A two-legged toy stands on one foot at a time. This bar runs from the foot under the robot's middle, so that it does not fall sideways.

Datum: the floor under the centre of the foot's lug; x toward the robot's middle, y toward the boot, z up.

- Lug: 5.6 mm in x, 3.0 mm in y, its lower end 0.3 mm above the floor. A bridge as wide as the lug joins it to the boot, from z = 3.2 upward.
- The boot begins at y = 4.2.
- The robot's middle is at x = 25.6. Support must reach at least 9 mm beyond it.
- Beyond x = 14 the other foot's bar passes overhead; stay below z = 4.5.
- Load: 0.25 N in walking. With a hand pressing on the robot, 13 N acts upward at x = 25.6.
- The same piece also serves the other leg's heel, turned half round.
- Pushed on by a child, from below.
- 400,000 a year.

The bar reaches x = 36.5, which is 10.9 mm past the middle. It is 3.2 mm wide and 4.0 mm high, so the other foot's bar passes freely. It lies on the side of the lug away from the boot, which lengthens the robot's footprint.

At the lug the bar becomes a clip 4.8 mm high with 1.5 mm walls. Two flats, 5.5 mm apart, grip the 5.6 mm lug, and a slot lets the bridge out toward the boot. The piece is moulded in ABS, whose walls spring enough for this.

A gusset runs from the clip to x = 12.3, since bending is greatest near the lug. The weakest section is near x = 8, where the gusset is still low: 13 N × 17.6 mm = 229 N mm. In a bar 2.6 mm high, with about 3.5 mm³ of section modulus there, that would give 65 MPa. That is past the yield of ABS, so the full hand load on one foot would leave the bar bent. At 4.0 mm the same section has about 7.5 mm³ and sees 31 MPa, below the 40 MPa or so at which ABS yields, and the top stays 0.5 mm under the limit set by the other foot's bar. Walking gives about 0.6 MPa. Top edges are rounded by 0.9 mm.

The model, in build123d:

```python
"""Foot bar B. For the right toe and the left heel."""

import functools
import math
from build123d import *

RIB = 1.0
DRAFT = 1.0
SLIP = 0.1
GRIP = 0.05
CLIP_GRIP = 0.1
FAR = 45
TOE_W = 5.6
TOE_L = 3.0
TOE_H = 5.2
BRIDGE_T = 2.0
BAR_REACH, BAR_Y, BAR_W, BAR_H, BAR_END_R, BAR_EDGE, BAR_DRAFT = 36.5, -2.9, 3.2, 4.0, 1.3, 0.9, 3  # BAR_H bears a hand's load, and clears the other foot's bar
CLIP_WALL, CLIP_H = 1.5, 4.8
CLIP_X, CLIP_Y, GUSSET_TIP = TOE_W / 2 + CLIP_WALL, TOE_L / 2 + CLIP_WALL, -12.3
CLIP = [(-CLIP_X, -CLIP_Y, 1.4), (CLIP_X, -CLIP_Y, 2.2), (CLIP_X, 3.6, 1.4), (-CLIP_X, 3.6, 1.4)]  # (x, y)
GUSSET_PLAN = [(GUSSET_TIP, -0.2, 0), (1 - CLIP_X, -0.2, 0), (1 - CLIP_X, 3.3, 0), (-5.8, 2, 0), (GUSSET_TIP, 0.25, 0)]  # (x, y)
GUSSET_SIDE = [(GUSSET_TIP, 0, 0), (0, 0, 0), (0, 4.2, 0), (-CLIP_X, 4.2, 0), (-7.3, 2.2, 0), (GUSSET_TIP, 1.6, 0)]  # (x, z)


def polar(radius, degrees, centre=(0, 0)):
    return (centre[0] + radius * math.cos(math.radians(degrees)), centre[1] + radius * math.sin(math.radians(degrees)))


def outline(corners, inset=0.0):
    """A face through corners (u, v, radius), moved inward by inset."""
    points = [Vector(u, v) for u, v, _ in corners]
    sense = math.copysign(1, sum(a.cross(b).Z for a, b in zip(points, points[1:] + points[:1])))
    turns = []
    for k, point in enumerate(points):
        come, go = (point - points[k - 1]).normalized(), (points[(k + 1) % len(points)] - point).normalized()
        half = math.acos(come.dot(go)) / 2
        point = point + Vector(-(come + go).Y, (come + go).X) * (sense * inset / (1 + come.dot(go)))
        radius = corners[k][2] and max(corners[k][2] - inset * math.copysign(1, sense * come.cross(go).Z), 0.2)
        run = radius * math.tan(half)
        turns.append((point - come * run, point + (go - come).normalized() * (radius / math.cos(half) - radius), point + go * run, radius))
    edges = []
    for (start, middle, end, radius), following in zip(turns, turns[1:] + turns[:1]):
        edges += [Edge.make_three_point_arc(start, middle, end)] if radius else []
        edges.append(Edge.make_line(end, following[0]))
    return Face(Wire(edges))


def oblong(y0, y1, z0, z1, radius=0):
    return [(y0, z0, radius), (y1, z0, radius), (y1, z1, radius), (y0, z1, radius)]


def about(centre, width, height, radius=0):
    return oblong(centre[0] - width / 2, centre[0] + width / 2, centre[1] - height / 2, centre[1] + height / 2, radius)


def stroke(points, width, radius=0):
    """The corners of a strip of that width along a run of points."""
    line = [Vector(*p) for p in points]
    ways = [(b - a).normalized() for a, b in zip(line, line[1:])]
    across = [Vector(-(a + b).Y, (a + b).X) * (width / 2 / (1 + a.dot(b))) for a, b in zip(ways[:1] + ways, ways + ways[-1:])]
    return [(p.X, p.Y, radius) for p in [p + n for p, n in zip(line, across)] + [p - n for p, n in zip(line, across)][::-1]]


def pad(corners, start, end, edge=0.0, inset=0.0, draft=DRAFT, plane=Plane.YZ):
    """An outline drawn from start to end, narrowing by the draft, with its far edge rounded."""
    lean = abs(end - start) * math.tan(math.radians(draft))
    with BuildPart() as solid:
        with BuildSketch(plane.offset(start)):
            add(outline(corners, inset))
        if draft:
            with BuildSketch(plane.offset(end)):
                add(outline(corners, inset + lean))
            loft(ruled=True)
        else:
            extrude(amount=end - start)
        if edge:
            fillet(solid.faces().sort_by(Axis(plane.origin, plane.z_dir))[-1 if end > start else 0].edges(), edge)
    return solid.solid()


def block(x0=-FAR, x1=FAR, y0=-FAR, y1=FAR, z0=-FAR, z1=FAR):
    """A box between the sides that are given; the others lie clear of any piece."""
    return Solid.make_box(x1 - x0, y1 - y0, z1 - z0, Plane((x0, y0, z0)))


def with_lands(hole, lands, centre, mouth, floor, plane, grip=GRIP):
    """The hole less its lands: for each (reach, direction, width) of the peg's faces, a flat without draft that stands into the peg by half the grip."""
    with BuildPart() as seat:
        add(hole)
        for reach, direction, width in lands:
            land = stroke([polar(reach - grip / 2 + depth, direction, centre) for depth in (0, RIB)], width)
            add(pad(land, floor, mouth, draft=0, plane=plane), mode=Mode.SUBTRACT)
    return seat.solid()


def oblong_seat(centre, width, length, mouth, floor, directions, grip=GRIP):
    """For a tab that comes in along z: a land on the middle half of two opposite walls."""
    lands = [(length / 2, way, width / 2) if way % 180 else (width / 2, way, length / 2) for way in directions]
    return with_lands(upright(about(centre, width + SLIP, length + SLIP), floor, mouth, draft=0), lands, centre, mouth, floor, Plane.XY, grip)


def across(corners, y0, y1):
    """An outline (x, z, radius) drawn along y."""
    return pad(corners, -y1, -y0, draft=0, plane=Plane.XZ)


def upright(corners, start, end, edge=0.0, draft=DRAFT):
    """An outline (x, y, radius) drawn along z."""
    return pad(corners, start, end, edge, draft=draft, plane=Plane.XY)


@functools.cache
def make_foot_bar_a():
    """For the left toe, and turned round for the right heel: it reaches toward -x, past the robot's middle."""
    with BuildPart() as bar:
        add(upright(CLIP, 0, CLIP_H, BAR_EDGE, BAR_DRAFT))
        add(upright(oblong(-BAR_REACH, RIB - CLIP_X, BAR_Y, BAR_Y + BAR_W, BAR_END_R), 0, BAR_H, BAR_EDGE, BAR_DRAFT))
        add(upright(GUSSET_PLAN, 0, CLIP_H) & across(GUSSET_SIDE, -FAR, FAR))
        # Seat for the lug, and the way for its bridge
        add(oblong_seat((0, 0), TOE_W, TOE_L, CLIP_H, 0, (0, 180), CLIP_GRIP), mode=Mode.SUBTRACT)
        add(block(-(TOE_W + SLIP) / 2, (TOE_W + SLIP) / 2, y0=TOE_L / 2, z0=TOE_H - BRIDGE_T), mode=Mode.SUBTRACT)
    return bar.part


result = mirror(make_foot_bar_a(), Plane.YZ)
```
